- Leads cables through a joint's hollow motor shaft, and carries the output's rotation back to an encoder.
- Datum: outer face of the output flange's web; z runs into the joint.
- Output flange: bore 12.5 mm from z 0 to 12. The tube must turn with it, without play.
- Motor shaft: bore 13 mm from z 24.5 to 87.5, turning at up to 3,600 rpm; no contact allowed.
- Ball bearing 12 × 18 × 4 mm from z 88 to 92.
- Encoder disc: hub bore 11 mm, 4 mm long, its face at z 98.1; it must come off for service.
- A cable plug 8 mm across passes through.
- 120 a year.

The space is a ring between an 8 mm plug and a 13 mm spinning bore. I split it into a 9 mm bore, a 1.5 mm wall and 0.5 mm of air all round. Drawn 6061 tube, turned outside, gives that cheaply and light.

The diameters fall from the flange inward, so the tube slides in from outside. First comes a 14 mm collar that stops it on the web. Then a root of 12.53 mm is pressed 12 mm deep into the flange, which fixes it without screws. The journal of 12.01 mm is a light press fit in the far bearing, so the free end can't whip or touch the shaft.

The tip steps down to 10.97 mm for the encoder disc. The step sets the disc's height, and the small gap takes a retaining compound that can be released.

The model, in CadQuery:

```python
"""Large cable tube. It lines the hollow shaft for the cable, and brings the output's turn to the encoder. Its far end is a light press fit in a ball bearing,
and the encoder's ring is bonded on its tip, so that the ring runs without play; what it runs out is calibrated away once."""

import cadquery as cq

TIGHT = 0.03
BEARING_FIT = 0.01
BOND = 0.06
LEAD_IN = 0.4
TUBE_D, TUBE_BORE, TUBE_ROOT, TUBE_TIP = 12, 9, 12.5, 11
OUTPUT_PILOT = (18, 2)
OUTPUT_WEB = 10
SHIELD_T = 5
OUTPUT_RING_HUB = (15, 4)
OUTPUT_RING_TOP = 8.6

# The joint's drive, with z = 0 on the front of the reducer's flange
length, stator_l, brake_l = 30, 21, 13
stator_z = length + 7
casing_end = stator_z + stator_l + 2.5
brake_z = casing_end + SHIELD_T
brake_end = brake_z + brake_l

# z = 0 is the collar that stops it in the output flange.
top = OUTPUT_WEB + 1 + brake_end + OUTPUT_RING_TOP
seat = OUTPUT_WEB + OUTPUT_PILOT[1]
shoulder = top - OUTPUT_RING_HUB[1]
bore_r = TUBE_BORE / 2
collar_r = TUBE_D / 2 + 1
root_r = (TUBE_ROOT + TIGHT) / 2
journal_r = (TUBE_D + BEARING_FIT) / 2
tip_r = (TUBE_TIP - BOND / 2) / 2

result = (
    cq.Workplane("XZ")
    .polyline([
        (bore_r, -1 + LEAD_IN),
        (bore_r + LEAD_IN, -1),
        (collar_r, -1),
        (collar_r, 0),
        (root_r, 0),
        (root_r, seat),
        (journal_r, seat + 1),
        (journal_r, shoulder - 0.2),
        (journal_r - 0.2, shoulder),
        (tip_r, shoulder),
        (tip_r, top - 0.3),
        (tip_r - 0.3, top),
        (bore_r + 0.3, top),
        (bore_r, top - 0.3),
    ])
    .close()
    .revolve(360, (0, 0, 0), (0, 1, 0))
)
```
